This is the fixed core of a drone's outrunner motor; 600 a year. The datum is the flat top of the motor mount, which has a 36 mm centring recess 2.5 mm deep and four M5 threads at 24 by 18 mm from the axis. A 28 by 8 mm bearing sits from 2 mm below that face to 6 mm above it, and a 28 by 7 mm bearing from 28 to 35 mm above, with a 1.4 mm wave washer beneath. The stator, 36 mm bore and 118 mm outside, sits from 13 to 31 mm. The rotor's magnet ring, 130 mm outside, comes down to 8 mm above the face, and its hub to 37 mm. Peak torque is 15 N m, and the propeller adds a rocking moment of 29 N m. Cooling air must reach the windings. The mount is 46 mm wide, and the motor's three phase leads, 5.5 mm thick, go down into it about 50 mm from the axis. It works outdoors and warms to about 80 °C.

Both bearing seats and the stator seat must share one axis, so the part is turned from 6061 bar; vents and screw holes are milled afterwards. A 4 mm flange, 126 mm across, carries a tube of 36 mm outside diameter that ends 35.5 mm above the mount, 1.5 mm under the hub. A shoulder at 13 mm seats the stator, which is bonded on.

The lower bearing is held fast. Aluminium outgrows steel by about 0.02 mm on 28 mm over 60 degrees, so I bore that seat 0.02 mm under size, and the ring stays tight to about 80 °C. The upper seat is 0.01 mm over size, so its ring can slide on the wave washer. A groove there takes an O-ring that keeps it from creeping round.

The rocking moment loads each bearing with 29 N m / 29.5 mm = 980 N, which is light work for a 4 mm wall. Eight curved vents in the flange lie under the windings. Two of them are over the mount, where one lets the phase leads out; the other six bring the air.

CAD program (CadQuery, mm):

```python
"""Motor base. z = 0 is 38 mm below the mount's flat top; z points up, toward the hub."""

import math

import cadquery as cq

MOUNT_TOP = 38
MOTOR_SCREW_X, MOTOR_SCREW_Y = 24, 18
BASE_D = 126
BASE_T = 4
PILOT_D = 36
PILOT_H = 2
BASE_VENTS, BASE_VENT_R, BASE_VENT_W, BASE_VENT_ARC = 8, 49, 16, 18
BEARING_D = 28
BEARING_W = 8
WAVE_H = 1.4
HIGH_W = 7
HIGH_BEARING_Z = 66
CREEP_GROOVE_D = 29.6
CREEP_GROOVE_W = 1.4
STATOR_Z = 51
CLEAR = {3: 3.4, 4: 4.5, 5: 5.5, 6: 6.6, 8: 8.5}
SIDES = (1, -1)


def four(x, y):
    return [(a * x, b * y) for a in SIDES for b in SIDES]


def turned(*corners):
    """A solid of revolution about z through corners (r, z)."""
    return cq.Workplane("XZ").polyline(corners).close().revolve(360, (0, 0, 0), (0, 1, 0))


def arc_slot(radius, width, arc):
    """A round-ended slot along an arc centred on +x, as deep as the base plate."""
    a, w = math.radians(arc / 2), width / 2
    c, s = math.cos(a), math.sin(a)
    inner, outer = radius - w, radius + w
    tip_x, tip_y = radius * c - w * s, radius * s + w * c
    return (
        cq.Workplane("XY", origin=(0, 0, MOUNT_TOP))
        .moveTo(outer * c, -outer * s)
        .threePointArc((outer, 0), (outer * c, outer * s))
        .threePointArc((tip_x, tip_y), (inner * c, inner * s))
        .threePointArc((inner, 0), (inner * c, -inner * s))
        .threePointArc((tip_x, -tip_y), (outer * c, -outer * s))
        .close()
        .extrude(BASE_T)
    )


BASE_TOP = HIGH_BEARING_Z + HIGH_W + 0.5
STATOR_SEAT = PILOT_D - 0.04  # for retaining compound
FIXED_SEAT, FLOATING_SEAT = BEARING_D - 0.02, BEARING_D + 0.01  # the fixed ring is tight to 80 C, and goes in with retaining compound
CREEP_Z = HIGH_BEARING_Z + HIGH_W / 2

low, face, seat, tight = MOUNT_TOP - PILOT_H, MOUNT_TOP + BASE_T, FLOATING_SEAT / 2, FIXED_SEAT / 2
base = turned(
    (tight + 0.5, low), (PILOT_D / 2 - 0.5, low), (PILOT_D / 2, low + 0.5), (PILOT_D / 2, MOUNT_TOP), (BASE_D / 2 - 0.5, MOUNT_TOP), (BASE_D / 2, MOUNT_TOP + 0.5),
    (BASE_D / 2, face - 0.5), (BASE_D / 2 - 0.5, face), (21, face), (21, STATOR_Z), (STATOR_SEAT / 2, STATOR_Z), (STATOR_SEAT / 2, BASE_TOP - 1), (STATOR_SEAT / 2 - 0.5, BASE_TOP),
    (seat + 0.5, BASE_TOP), (seat, BASE_TOP - 0.5), (seat, HIGH_BEARING_Z - WAVE_H), (11, HIGH_BEARING_Z - WAVE_H), (11, low + BEARING_W), (tight, low + BEARING_W), (tight, low + 0.5),
)
base = (
    base.edges("%CIRCLE")
    .filter(lambda e: abs(e.radius() - 21) < 0.01 and abs(e.Center().z - face) < 0.01)
    .fillet(1)
)

creep_groove = (
    cq.Workplane("XY", origin=(0, 0, CREEP_Z - CREEP_GROOVE_W / 2))
    .circle(CREEP_GROOVE_D / 2)
    .extrude(CREEP_GROOVE_W)
)
base = base.cut(creep_groove)

vent = arc_slot(BASE_VENT_R, BASE_VENT_W, BASE_VENT_ARC)
for i in range(BASE_VENTS):
    base = base.cut(vent.rotate((0, 0, 0), (0, 0, 1), i * 360 / BASE_VENTS))

screws = (
    cq.Workplane("XY", origin=(0, 0, MOUNT_TOP))
    .pushPoints(four(MOTOR_SCREW_X, MOTOR_SCREW_Y))
    .circle(CLEAR[5] / 2)
    .extrude(BASE_T)
)
base = base.cut(screws)

result = base
```
